- Keeps two thin ball bearings apart on the nose of a router spindle, and passes the clamping force from one inner ring to the other.
- Datum: the spindle's axis. The nose is 100 mm in diameter and stands still.
- Bearings: 100 x 125 x 13, with outer end faces 150 mm apart. The inner rings' faces reach from 100 to about 108 mm diameter.
- A toothed sleeve with a 119 mm bore turns round the whole at up to 30 rpm. The outer rings sit against its two shoulders, 124 mm apart.
- An M100 x 2 nut clamps the stack against a shoulder.
- The rings must not be tilted by the clamping.
- 60 a year.

Only the inner rings may be touched, since the outer ones turn with the sleeve. That leaves a thin tube: 108 mm outside, 3.6 mm wall, so 100.8 mm inside. It slips over the 100 mm nose with 0.4 mm all round and stays 5.5 mm clear of the turning bore. Stock tube of this size won't do: its outside may be 1% small, which is 1.1 mm, and its bore is then only 99.7 mm. So I turn and bore the part from thicker tube.

The length follows from the bearings: 150 − 2 x 13 = 124 mm. The sleeve's shoulders stand just as far apart. A shorter tube would let the nut press the balls against the sides of their grooves, so I grind each tube to its own sleeve's measure, or up to 0.02 mm over.

The ends matter most, because a crooked face would tilt the rings. I turn the tube 0.3 mm long at each end and grind both faces parallel.

S235 will do. The ring's area is 1,180 mm², so every 10 kN of clamping adds only 8.5 MPa. The surface is blackened.

The part in build123d (millimetres):

```python
"""C spacer. The nose nut clamps both inner rings through it. z runs up the spindle's axis, from the floor under the machine."""

from build123d import *

UP = (0, 0, 1)
NOSE_Z = 1465
C_Z = (NOSE_Z + 35, NOSE_Z + 185)
C_BEARING_W = 13


def facing(point, way):
    """The place at a point whose z runs that way."""
    return Plane(point, z_dir=way).location


def rods(points, way, d, length, start=0, mode=Mode.ADD):
    with Locations(*[facing(Vector(p) + Vector(way) * start, way) for p in points]):
        Cylinder(d / 2, length, align=(Align.CENTER, Align.CENTER, Align.MIN), mode=mode)


def rod(d, z, at=(0, 0), mode=Mode.ADD):
    rods([(*at, z[0])], UP, d, z[1] - z[0], mode=mode)


C_SPACER_D, C_SPACER_WALL = 108, 3.6

z = (C_Z[0] + C_BEARING_W, C_Z[1] - C_BEARING_W)
with BuildPart() as spacer:
    rod(C_SPACER_D, z)
    rod(C_SPACER_D - 2 * C_SPACER_WALL, z, mode=Mode.SUBTRACT)

result = spacer.part
```
